- Sits in the fork between the two carbon springs of a prosthetic foot and softens heel strike.
- Datum: the point where the springs part, seen from the side; x to the rear, z up, in mm.
- Upper spring, 40 mm wide: its lower face curves up on a 72 mm radius, centred at (-19.4, 69.4).
- Lower spring, 36 mm wide: its upper face curves on a 56 mm radius, centred at (17.3, -53.3), as far as x = 16. From there it runs straight to the rear, falling 1.7 degrees.
- Load: the heel takes up to 1,471 N at each step, and the fork closes.
- The wedge is glued to the upper face of the lower spring, and only rests against the upper spring.
- The wedge must not bulge out past the springs' sides.
- Damp, -10 to 40 °C, inside a closed foot shell.
- 300 feet a year, one wedge each.

Natural rubber suits a pad that is squeezed at every step. The side view is the same across the whole width, so the wedge can be cut from 20 mm sheet without a mould.

Its upper and lower faces follow the two springs, so it bears over its full area from the first touch. It starts 14.6 mm behind the parting point, where the gap is 3.3 mm; further in, the rubber would run out to a thin edge. It ends at 34.6 mm, where the gap has grown to 19.6 mm. Between these ends the springs' faces stand at 25 to 50 degrees to each other, so each step pushes the wedge to the rear; the glue on the lower spring holds it.

The width of 20 mm leaves 8 mm on each side of the lower spring, and the squeezed rubber can bulge into that.

The model, in OpenSCAD:

```openscad
/*
Heel wedge, in the fork between the two springs, here called blades.

The side view lies in XY: x to the rear, y up (the brief's z). The width runs along z, from 0 to 20, with the springs' middle at 10.
The brief's datum is at x = -34.6, y = -419.9.
*/

$fn = 360;

BLADE_X = 10;
BLADE_TOP = -214;
BLADE_THICK = 8;
BLADE_RUNS = [136.5, [64, -72]];  // straight, and bend as [inner radius, angle]
HEEL_RUNS = [36, [50, -17], 75];
HEEL_THICK = 6;
HEEL_TIP = 2.5;
HEEL_LAP = 39;
WEDGE_FROM = -20;
WEDGE_TO = 0;
WEDGE_WIDTH = 20;
WEDGE_SPAN = [-440, -380];  // y, from within the heel's outline to within the blade's

function polar(radius, angle) = radius * [cos(angle), sin(angle)];

// Puts the origin at the centre of the blade's first bend, with x along the blade's first straight.
module blade_place() {
    translate([BLADE_X, BLADE_TOP])
        rotate(-90)
            translate([BLADE_RUNS[0], -BLADE_RUNS[1][0]])
                children();
}

// Puts the origin at the start of the heel's underside, with x along its first straight.
module heel_place() {
    blade_place()
        rotate(BLADE_RUNS[1][1])
            translate([HEEL_LAP, BLADE_RUNS[1][0] + BLADE_THICK + HEEL_THICK])
                rotate(180)
                    children();
}

// The blade's bend, filled to its centre.
module blade_side() {
    circle(r = BLADE_RUNS[1][0] + BLADE_THICK);
}

// The heel's bend and its tapered end, filled to the centre of the bend.
module heel_side() {
    radius = HEEL_RUNS[1][0];
    turn = HEEL_RUNS[1][1];
    steps = 24;
    translate([HEEL_RUNS[0], -radius])
        polygon(concat(
            [[0, 0]],
            [for (i = [0 : steps]) polar(radius + HEEL_THICK, 90 + turn * i / steps)],
            [polar(HEEL_RUNS[2], turn) + polar(radius + HEEL_TIP, turn + 90)]
        ));
}

linear_extrude(WEDGE_WIDTH)
    difference() {
        translate([WEDGE_FROM, WEDGE_SPAN[0]])
            square([WEDGE_TO - WEDGE_FROM, WEDGE_SPAN[1] - WEDGE_SPAN[0]]);
        blade_place() blade_side();
        heel_place() heel_side();
    }
```
